- Cushions the left hip against a stiff metal band that carries a wearable lifting frame.
- Datum: the band's front end, at mid-height of the band.
- The band is 54 mm high, and its upper edge rises to 37 mm above the datum at the front. A 5 mm mesh liner covers its inside but stops 18 mm short of the end, where a 50 mm belt is looped on. The belt rises 7 degrees towards the front.
- The pad is fixed to the liner's flat inner face.
- The hip runs straight along the band, then curves inward by about 31 degrees, from around 7 mm behind the datum.
- Load: up to 120 N passed to the hip, for a whole shift.
- Sweat, and regular washing with the liner. 100 a year.

The hard places are the band's front end and the belt's loop, which the liner leaves bare. The pad therefore starts 80 mm behind the band's end and runs 42 mm past it, curving 31 degrees round the hip at a 70 mm radius. It covers the full height of the metal's end, which so cannot dig in when the wearer bends.

It is 10 mm foam, about 126 mm long on the flat and up to about 83 mm high. That is some 9,700 mm², and 120 N spread over all of it would load the skin with about 12 kPa. But only the rear 62 mm have the liner behind them, and of these only some 3,400 mm² lie over the stiff band; the rest stands above or below it. Unless the belt presses the front part on to the hip as well, the skin over the band bears about 35 kPa. That is much for a whole shift, so a wearer must try the pad for one before the year's 100 are made. The top stands above the band all along. The lower edge runs level, 31 mm below the datum, to 15 mm past the band's end, and only from there climbs 14 mm, nearly to the belt's lower edge. An edge that began 23 mm below the datum and climbed those 14 mm over the pad's whole length would leave the lowest 13 mm of the band's front end bare, and that corner could dig into the hip.

An even thickness lets the pad be cut from sheet and shaped over a form, with no mould to pay for. The four end corners are rounded to 10 mm, so they do not lift in washing.

The part in build123d (millimetres):

```python
"""Left hip pad. It lies upside down: y points down, z forward and x to the wearer's right. The band's front end, at mid-height, is at (-176, 0, 156)."""

import math
from build123d import *

BELT_REAR = 25  # the band's rear face
SHEET, BAND_H = 3, 54  # the band's thickness and height
WING_ROOT, WING_KNEE, WING_SIDE, WING_END, WING_TURN = 45, 106, 176, 156, 24
LINER_T = 5
HIP_PAD_T = 10
LINER_TOP = 42


def left_of(way):
    return Vector(-way.Y, way.X)


def turn_at(a, b, c):
    """The ways into and out of the corner b, and the angle that it turns to the left."""
    way_in, way_out = (Vector(*b[:2]) - Vector(*a[:2])).normalized(), (Vector(*c[:2]) - Vector(*b[:2])).normalized()
    return way_in, way_out, math.atan2(way_in.cross(way_out).Z, way_in.dot(way_out))


def outline(*corners):
    """A face through corners (x, y) or (x, y, radius)."""
    arcs = []
    for a, b, c in zip(corners[-1:] + corners[:-1], corners, corners[1:] + corners[:1]):
        way_in, way_out, angle = turn_at(a, b, c)
        radius, tip = b[2] if len(b) > 2 else 0, Vector(*b[:2])
        reach = radius * abs(math.tan(angle / 2))
        arcs.append((tip - way_in * reach, way_in, tip + way_out * reach))
    edges = [Edge.make_tangent_arc(start, way, end) for start, way, end in arcs if (end - start).length > 1e-6]
    edges += [Edge.make_line(a[2], b[0]) for a, b in zip(arcs, arcs[1:] + arcs[:1]) if (b[0] - a[2]).length > 1e-6]
    face = Face(Wire(edges))
    return face if face.normal_at().Z > 0 else -face


def across(flat, x):
    spans = [e.bounding_box() for e in flat.intersect(Edge.make_line((x, -500), (x, 500))).edges()]
    return sorted((s.min.Y, s.max.Y) for s in spans)


class Strip:
    """Sheet or webbing that follows a middle line in the xz plane. Laid flat it runs along x, and `at` lists where its corners and ends lie."""

    def __init__(self, t, corners):
        self.t, self.corners, self.bends, self.at = t, corners, [], [0]
        start, run = Vector(*corners[0][:2]), 0
        way = (Vector(*corners[1][:2]) - start).normalized()
        origin = start - left_of(way) * t / 2
        self.plane = Plane((origin.X, 0, origin.Y), x_dir=(way.X, 0, way.Y), z_dir=(-way.Y, 0, way.X))
        for a, b, c in zip(corners, corners[1:], corners[2:]):
            way_in, way_out, angle = turn_at(a, b, c)
            reach, arc = b[2] * abs(math.tan(angle / 2)), b[2] * abs(angle)
            run += (Vector(*b[:2]) - start).dot(way_in) - reach
            self.bends.append((run, run + arc, b[2] - t / 2, math.degrees(angle), 0))
            self.at.append(run + arc / 2)
            start, run = Vector(*b[:2]) + way_out * reach, run + arc
        self.length = run + (Vector(*corners[-1][:2]) - start).length
        self.at.append(self.length)

    def cut(self, flat):
        self.flat = flat
        return self

    def plain(self, width, r=1):
        return self.cut(outline(*[(x, y * width / 2, r) for x, y in ((0, -1), (self.length, -1), (self.length, 1), (0, 1))]))

    def droop(self, x, slant, radius, angle):
        """A loose tail falls in one more bend, which begins at x on the middle line and slants across it."""
        self.bends.append((x, x + radius * math.radians(angle), radius - self.t / 2, angle, slant))
        return self

    def far_end(self):
        """The frame on the middle of the far end, as it lies folded."""
        place = self.plane.location
        for x0, x1, radius, angle, slant in self.bends:
            askew, centre = Pos(x0, 0) * Rot(0, 0, -slant) * Pos(-x0, 0), self.t + radius if angle > 0 else -radius
            place = place * askew * Pos(x0, 0, centre) * Rot(0, -angle, 0) * Pos(-x1, 0, -centre) * askew.inverse()
        return place * Pos(self.length, 0, self.t / 2)

    def folded(self):
        flat, place, done, parts, t = self.flat, self.plane.location, -1, [], self.t
        between = lambda a, b: flat.intersect(outline((a, -500), (b, -500), (b, 500), (a, 500))).faces()
        for x0, x1, radius, angle, slant in [*self.bends, (2 * self.length, 0, 0, 0, 0)]:
            if slant:
                askew = Pos(x0, 0) * Rot(0, 0, -slant) * Pos(-x0, 0)
                flat, place, done = askew.inverse() * between(done, self.length + 1)[0], place * askew, -1
            parts += [place * Solid.extrude(face, (0, 0, t)) for face in between(done, x0)]
            if not angle:
                break
            centre = t + radius if angle > 0 else -radius
            swing = lambda share: Pos(x0, 0, centre) * Rot(0, -angle * share, 0) * Pos(0, 0, -centre)
            for spans in zip(*[across(flat, x0 + (x1 - x0) * k / 8) for k in range(9)]):
                ribs = [swing(k / 8) * Wire.make_polygon([(0, a, 0), (0, b, 0), (0, b, t), (0, a, t)]) for k, (a, b) in enumerate(spans)]
                if all(math.dist(span, spans[0]) < 1e-4 for span in spans):
                    parts.append(place * Solid.revolve(Face(ribs[0]), abs(angle), Axis((x0, 0, centre), (0, -angle, 0))))
                else:
                    parts.append(place * Solid.make_loft(ribs))
            place, done = place * swing(1) * Pos(-x1, 0, 0), x1
        return parts[0].fuse(*parts[1:], tol=1e-4) if parts[1:] else parts[0]


def beside(corners, gap):
    """The same line, moved to its left."""
    out = []
    for k, c in enumerate(corners):
        if 0 < k < len(corners) - 1:
            way_in, way_out, angle = turn_at(*corners[k - 1:k + 2])
            p = Vector(*c[:2]) + left_of((way_in + way_out).normalized()) * gap / math.cos(angle / 2)
            out.append((p.X, p.Y, c[2] - gap * math.copysign(1, angle)))
        else:
            a, b = corners[:2] if k == 0 else corners[-2:]
            p = Vector(*c[:2]) + left_of((Vector(*b[:2]) - Vector(*a[:2])).normalized()) * gap
            out.append((p.X, p.Y))
    return out


def sewn(strip):
    with BuildPart() as piece:
        add(strip.folded())
    return piece.part


WING_MID = BELT_REAR + SHEET / 2
WING_LINE = [(-WING_ROOT, WING_MID), (-WING_KNEE, WING_MID, 40), (-WING_SIDE, WING_MID + (WING_SIDE - WING_KNEE) * math.tan(math.radians(WING_TURN)), 26), (-WING_SIDE, WING_END)]
LINER_LINE = beside(WING_LINE, -(SHEET + LINER_T) / 2)


def hip_pad_strip():
    y = LINER_LINE[3][0] + (LINER_T + HIP_PAD_T) / 2
    strip = Strip(HIP_PAD_T, [(y, LINER_LINE[2][1] + 16), (y, WING_END + 12, 70), (y + 18, WING_END + 42)])
    foot, end = -4 - BAND_H / 2, strip.length  # the lower edge stays below the band until it is past the band's front end
    return strip.cut(outline((0, foot, 10), (strip.at[1] + 9, foot, 20), (end, foot + 14, 10), (end, LINER_TOP + 4, 10), (strip.at[1] - 36, LINER_TOP + 11, 120), (0, LINER_TOP - 3, 10)))


def make_right_hip_pad():  # foam with a mesh skin, laminated on the liner
    return sewn(hip_pad_strip())


part = make_right_hip_pad()

with BuildPart() as left:
    add(part)
    mirror(about=Plane.XZ, mode=Mode.REPLACE)

result = left.part
```
